A cabin on a hotel robot closes with two leaves; this one covers the right half and wraps round the body's corner.

Datum: x 0 at the middle of the opening, y 0 at the body's front face and inward, z 0 at the ceiling plate. In mm:
- The body's side is at x 228, its corner radius 65.
- The other leaf starts at x −1.5; a shelf lies at z −261.
- The side panel's edge is at y 45.5, its upper corner rounded by 25.
- A 2 mm steel carrier, front face at y 12, takes tapping screws 3.5 × 9.5 at x 85 and 130, z −40.5 and −220.5. Locating holes of 3.2 are at x 107.5, same heights; the lower one is 1.2 longer in z.
- Rubber strips touch the leaf at y 3, out to x 100, between z −3 and −11 and between −250 and −258.
- A hand pushes with 100 N at (148, −242).
- 3,000 a year, indoors.

A visible skin that turns a corner and needs bosses behind it calls for injection moulding. ABS, coloured through, hides scratches. The wall is 3 mm, so the shut leaf's inner face just meets the rubber strips.

It is 258 mm tall and keeps 1.5 mm from ceiling and shelf. Round the corner it ends at y 40.5, 5 mm short of the side panel, and its upper corner has a radius of 23 to follow the panel's.

Four bosses, 7.5 mm across, reach back 9 mm to the carrier. Two 3 mm pegs between them enter the locating holes first, so the screws needn't position the leaf.

Four level ribs stiffen the flat part against a hand. They stand up to 8 mm high and lie at z −24, −90, −170 and −237, clear of both strips. One of them is 5 mm from the height where the push acts. At their roots they are about 1.7 mm thick, little more than half the wall, to limit sink marks on the front.

The part in CadQuery (millimetres):

```python
"""Leaf A."""

import math
import cadquery as cq

WALL = 3
DRAFT = math.tan(math.radians(0.6))
BOSS_D, PILOT_D = 7.5, 2.7  # bosses for 3.5 tapping screws
HALF, FRONT, CORNER_R = 228, -215, 65
SILL_Z, FASCIA_Z = 309, 836  # the door opening
SEAM_Z = (SILL_Z + FASCIA_Z) / 2
DRIVE_Z = (SILL_Z + 1.5, FASCIA_Z - 1.5)
LEAF_GAP, LEAF_H, LEAF_TIP, LEAF_R = 1.5, 258, -174.5, 23  # a leaf passes the shelf by 1.5, so the middle seam is 5
PIVOT_Y = -195
CARRIER_Y = PIVOT_Y - 6
CARRIER_T = 2
CARRIER_MID = (DRIVE_Z[0] - SEAM_Z + 1) / 2
LEAF_SCREWS = [(x, CARRIER_MID + z) for x in (85, 130) for z in (90, -90)]
LEAF_PEGS, PEG_D = [(107.5, z) for _, z in LEAF_SCREWS[:2]], 3  # they place the leaf on its carrier
LEAF_RIBS = (-24, -90, -170, -237)


def drafted_block(x0, z0, x1, z1, y, depth, taper):
    """A block from y toward -y; each side narrows by taper for each mm of depth."""
    width, height, inset = x1 - x0, z1 - z0, taper * depth
    return (
        cq.Workplane("XZ", origin=((x0 + x1) / 2, y, (z0 + z1) / 2))
        .rect(width, height)
        .workplane(offset=depth)
        .rect(width - 2 * inset, height - 2 * inset)
        .loft(ruled=True)
    )


def pegs(points, y, d, height, taper):
    """Round posts, or the room of holes, at points (x, z), from y toward -y."""
    cone = cq.Solid.makeCone(d / 2, d / 2 - taper * height, height)
    return cq.Workplane("XZ", origin=(0, y, 0)).pushPoints(points).eachpoint(lambda loc: cone.moved(loc), True)


def body_prism(inset, low, high):
    return (
        cq.Workplane("XY", origin=(0, FRONT + inset, low))
        .box(2 * (HALF - inset), 400 - FRONT - 2 * inset, high - low, centered=(True, False, False))
        .edges("|Z and <Y")
        .fillet(CORNER_R - inset)
    )


def leaf_side_view():
    return (
        cq.Workplane("XY", origin=(-100, -300, -400))
        .box(400, LEAF_TIP + 300, 400.3 - LEAF_GAP, centered=False)
        .edges(">Y and >Z")
        .fillet(LEAF_R)
    )


def make_leaf_a():
    """x and z are the brief's, but the body's front face lies at y = -215. It serves as the upper cabin's right leaf and, turned over, as the lower cabin's left."""
    low, high, inside = -LEAF_GAP - LEAF_H, -LEAF_GAP, FRONT + WALL
    leaf = (
        body_prism(0, -300, 10)
        .intersect(drafted_block(LEAF_GAP - 0.2, low - 0.2, 260.2, high + 0.2, LEAF_TIP + 1, LEAF_TIP - FRONT + 2, DRAFT))
        .cut(body_prism(WALL, -310, 20))
        .intersect(leaf_side_view())
    )

    crest = (
        cq.Workplane("XY", origin=(0, 0, low))
        .polyline([(12, inside - 1), (158, inside - 1), (152, inside + 8), (66, inside + 8)])
        .close()
        .extrude(high - low)
    )
    for z in LEAF_RIBS:
        leaf = leaf.union(drafted_block(5, z - 0.7, 200, z + 0.7, inside + 9, 10, -DRAFT * 1.5).intersect(crest))

    tip_y = CARRIER_Y - CARRIER_T
    return (
        leaf.union(pegs(LEAF_SCREWS, tip_y, BOSS_D, tip_y - inside + 1, -DRAFT))
        .cut(pegs(LEAF_SCREWS, tip_y, PILOT_D + 0.1, tip_y - inside + 0.5, DRAFT))
        .union(pegs(LEAF_PEGS, CARRIER_Y, PEG_D, CARRIER_Y - inside + 1, -DRAFT))
        .union(pegs(LEAF_PEGS, CARRIER_Y + 1.2, PEG_D - 1.2, 1.2, -0.5))  # their lead-in
    )


result = make_leaf_a()
```
